- Job: close the underside of an aquarium lamp, spread the light of its LEDs and let a Bluetooth signal out.
- The aluminium body is 348.4 mm long and has a groove along each side. The grooves are 117 mm apart at their bottoms and 2.4 mm high. The lips below them leave an opening of 110 mm.
- The part goes in from one end, by hand, and must come out again for repair.
- At each end, a closing plate stands 0.8 mm off the body, on a rubber gasket that covers the whole plate and is 1 mm thick where the body doesn't squeeze it. On the gasket, 3 mm of soft foam should be squeezed to about 2 mm, so that the part can't slide or rattle.
- It may run 40 K warmer than when it was fitted, and mustn't bind or drop out.
- Splashes of fresh water from below, and the odd knock from a hand or a tool.
- 10,000 a year.

Opal polycarbonate spreads the light, passes radio and takes a knock without shattering. A flat sheet is all the grooves need, so it is cut on a steel-rule die and no mould has to be paid for.

Sheet of 2 mm leaves 0.4 mm in the groove's height, enough to slide by hand. The width of 116 mm leaves 1 mm across. Pushed hard to one side, the sheet still rests on 2.5 mm of the opposite lip, so it can't drop out.

The length is 344.2 mm, so the sheet ends 2.1 mm inside the body at each end. The gasket stands 0.2 mm into the body there, which leaves 1.9 mm for the foam. Polycarbonate grows more than aluminium: 344 x 0.000042 x 40 = 0.6 mm for 40 K. Shared between the ends, this squeezes the foam to 1.6 mm, and the sheet doesn't bind. The corners have 1 mm radii, so they enter the grooves without catching.

The model, in CadQuery:

```python
"""Cover."""

import cadquery as cq

HEAD_L = 356
CAP_T = 3
SEAM = 0.8
HOUSING_L = HEAD_L - 2 * (CAP_T + SEAM)
FOAM_GAP = 2
GROWTH = 0.2
COVER_L, COVER_W, COVER_T, COVER_R = HOUSING_L - 2 * FOAM_GAP - GROWTH, 116, 2, 1

result = (
    cq.Workplane("XY")
    .box(COVER_L, COVER_W, COVER_T, centered=(True, True, False))
    .edges("|Z")
    .fillet(COVER_R)
)
```
